- Roof of a bead hopper shaped like two rocket pods, on a toy tank's turret. A child fills it from above.
- Frame: x left, y rearward, z up.
- Lower shell: meets it at z 180; four 2.6 mm screws from below at (±30, −39.5) and (±29.5, 15.8). The pods span x 6 to 39 on each side, y −50 to 23.
- A loose funnel inside has its rim at z 196 and must be held down. The rim is 1.2 thick; for x within ±19.5 its outside runs along y −43.4 in front and y 18.6 behind.
- Each pod's front shows a pair of stacked plates, 28.8 × 30 and 2.8 thick together, that need holding from behind. They are centred at x ±22.5, z 186.25, with their back at y −45.15.
- A lid slides 26.5 mm rearward on top, guided by a tongue 4.6 wide and 8 long that starts at y −18. It can cover x up to 32, y −22 to 17.
- Load: 100 N down at (0, 10).
- 50,000 a year; damp beads.

The job is to make a roof that opens for beads yet bears a child leaning on it. I mould it in ABS with 1.6 mm walls, drawn straight up from the seam.

The bridge between the pods lies at z 199, 4 mm below their tops, and joins them by 45° slopes. The fillers interrupt these folds, but behind them they stiffen the roof where the 100 N lands; that still needs a test, because the lid's slot runs through the same place.

The slot is 4.9 mm wide and 34.5 long: the 8 mm tongue plus 26.5 of travel. Each pod has a filler 25 mm square, from y −20.5 to 4.5. The closed lid covers it, and the open lid bares it fully.

Ribs do the holding. Two behind each pod's front stand 0.15 mm clear of the stacked plates, and the inner one ends at z 196 on the funnel's rim. One more at the rear of each pod presses there too. So plates and funnel need no fastenings, and the four screws shut everything in.

The part in CadQuery (millimetres):

```python
"""Upper hopper shell."""

from math import radians, sqrt, tan
import cadquery as cq

WALL = 1.6
DRAFT = 1.0
PIN_DRAFT = 0.6
CORNER_R = WALL / 2  # inside a shell, the sharp corners are rounded
ROOT_R = 0.5  # at the foot of the screw bosses and the rear ribs
PILOT = 2.05
BOSS_D = 5.2
TURRET_TOP = 169.5
HOPPER_SEAM = 180
POD_X, POD_Y, POD_TOP, POD_BEVEL, BRIDGE_TOP = (6, 39), (-50, 23), 203, 6, 199
POD_MID = (sum(POD_X) / 2, (TURRET_TOP + POD_TOP) / 2)
HOPPER_SCREWS = [(30, -39.5), (29.5, 15.8)]
FUNNEL_RIM = 196
PAD_X = (13, 32)
LID_KNOB_Y = -14
LID_TRAVEL = 26.5
FILLER = (6, 31, -20.5, 4.5)
SIDES = (1, -1)


def prism(x0, x1, y0, y1, z0, z1, lean=0.0):
    """The rectangle at z0, extruded to z1 and drafted toward z1."""
    way = 1 if z1 > z0 else -1
    foot = cq.Plane(((x0 + x1) / 2, (y0 + y1) / 2, z0), (1, 0, 0), (0, 0, way))
    return cq.Workplane(foot).rect(x1 - x0, y1 - y0).extrude(abs(z1 - z0), taper=lean)


def rib(x0, x1, y0, y1, root, tip, lean=PIN_DRAFT):
    """A rib that has this outline at its tip and thickens toward its root."""
    by = abs(tip - root) * tan(radians(lean))
    return prism(x0 - by, x1 + by, y0 - by, y1 + by, root, tip, lean)


def post(at, d, root, tip, lean=PIN_DRAFT):
    """A boss or core pin that is d across at its tip and thickens toward its root."""
    h = abs(tip - root)
    return cq.Solid.makeCone(
        d / 2, d / 2 + h * tan(radians(lean)), h, cq.Vector(*at, tip), cq.Vector(0, 0, root - tip)
    )


def block(x0, x1, y0, y1, end, wall=0.0):
    """A drafted body with this plan at the seam. With wall, the room inside it, which starts past the seam."""
    past = 3 if wall else 0
    by = wall - past * tan(radians(DRAFT))
    return prism(x0 + by, x1 - by, y0 + by, y1 - by, HOPPER_SEAM - past, end - wall, DRAFT)


def pilot(at, joint, end):
    """A cored hole for a thread-forming screw; it tapers through its size 6 below the mouth."""
    return post(at, PILOT + 2 * (6 - abs(end - joint)) * tan(radians(PIN_DRAFT)), joint - 1, end)


def add_pair(body, shape):
    return body.union(shape).union(shape.mirror("YZ"))


def cut_pair(body, shape):
    return body.cut(shape).cut(shape.mirror("YZ"))


POD_W, POD_H = POD_X[1] - POD_X[0], POD_TOP - TURRET_TOP


def hopper_half(wall):
    (x0, x1), (y0, y1) = POD_X, POD_Y
    z, c = POD_TOP - wall * sqrt(2), POD_BEVEL
    front = (
        cq.Workplane("XZ")
        .polyline([
            (x0 - 1, TURRET_TOP), (x0 - 1, z - c - 1), (x0 + c + 1, z + 1),
            (x1 - c - 1, z + 1), (x1 + 1, z - c - 1), (x1 + 1, TURRET_TOP),
        ])
        .close()
        .extrude(200, both=True)
    )
    pod = block(x0, x1, y0, y1, POD_TOP, wall).intersect(front)
    bridge = block(-15, 15, -45.4, 21, BRIDGE_TOP, wall)
    back = block(x0 + 5, x1 - 5, y1 - 6, y1 + 4, 197, wall)
    if wall:
        pod = pod.edges("not <Z").fillet(CORNER_R)
        bridge = bridge.edges("not <Z").fillet(CORNER_R)
        back = back.edges("not <Z").fillet(1.5)
    else:
        back = back.edges(">Z").chamfer(2)
    return add_pair(bridge, pod.union(back))


def pod_ribs():
    """The label plate and the ribs on each pod's side, and the ears beside its face."""
    (x0, x1), y0 = POD_X, POD_Y[0]
    spans = [(y0 + 1.5, -3.5), *((y, y + 3) for y in (-1.5, 3.5, 8.5))]
    ribs = [block(x1 - 1, x1 + 0.8, *span, 197.5) for span in spans]
    side = (
        cq.Workplane("YZ")
        .polyline([
            (y0 - 4, TURRET_TOP), (y0 - 4, 193.5), (y0, 197), (y0 + 2, 197), (y0 + 2, TURRET_TOP),
        ])
        .close()
        .extrude(x1 + 1)
    )
    ears = [block(x, x + 1.9, y0 - 3, y0 + 1, 196).intersect(side) for x in (x0, x1 - 1.9)]
    return ribs + ears


def pod_mouth():
    half = [
        (POD_W / 2 - 7, -POD_H / 2 + 2.6),
        (POD_W / 2 - 2.6, -POD_H / 2 + 7),
        (POD_W / 2 - 2.3, HOPPER_SEAM - POD_MID[1]),
        (POD_W / 2 - 3.2, POD_H / 2 - 6.6),
        (POD_W / 2 - 7.2, POD_H / 2 - 2.6),
    ]
    outline = half + [(-x, z) for x, z in reversed(half)]
    return (
        cq.Workplane("XZ", origin=(POD_MID[0], POD_Y[0] - 2, POD_MID[1]))
        .polyline(outline)
        .close()
        .extrude(-4.2)
    )


FACE_Y, FACE_T = POD_Y[0] + WALL + 0.45, 1.4


def upper_hopper_skin():
    skin = hopper_half(0)
    for shape in pod_ribs():
        skin = add_pair(skin, shape)
    skin = add_pair(skin, prism(*PAD_X, -46, -27, POD_TOP - 0.5, POD_TOP + 1, 25))
    return skin.cut(
        prism(-2.45, 2.45, LID_KNOB_Y - 4, LID_KNOB_Y + 4 + LID_TRAVEL, BRIDGE_TOP - WALL, BRIDGE_TOP)
    )


screws = [(s * x, y) for x, y in HOPPER_SCREWS for s in SIDES]

# the room inside, less the screw bosses and the rear ribs
room = hopper_half(WALL)
for at in screws:
    room = room.cut(post(at, BOSS_D, POD_TOP, HOPPER_SEAM))
# with the faces' ribs, these hold the funnel down
room = cut_pair(room, rib(15.8, 17.2, 16, POD_Y[1], POD_TOP, FUNNEL_RIM))

# a radius at the roots: round each boss, then along the ceiling and the rear wall at each rib
roots = [((x - 3, y - 3, 198), (x + 3, y + 3, 202)) for x, y in screws]
for s in SIDES:
    roots.append(((s * 15.6, 15.8, 200), (s * 17.4, POD_Y[1], 202)))
    roots.append(((s * 15.6, 20, FUNNEL_RIM - 0.1), (s * 17.4, POD_Y[1], 201)))
root_edges = [
    edge
    for low, high in roots
    for edge in room.edges(cq.selectors.BoxSelector(low, high, boundingbox=True)).vals()
]
room = room.newObject(root_edges).fillet(ROOT_R)

# the ribs behind the pods' faces
for x in (POD_MID[0] - 6, POD_MID[0] + 1):
    room = cut_pair(
        room, rib(x - 0.7, x + 0.7, FACE_Y + 2 * FACE_T + 0.15, FACE_Y + 7, POD_TOP, FUNNEL_RIM)
    )

shell = upper_hopper_skin().cut(room)
for at in screws:
    shell = shell.cut(pilot(at, HOPPER_SEAM, POD_TOP - 4))
shell = cut_pair(shell, pod_mouth())
shell = cut_pair(shell, prism(*FILLER, BRIDGE_TOP - WALL, POD_TOP + 1, DRAFT))

result = shell
```
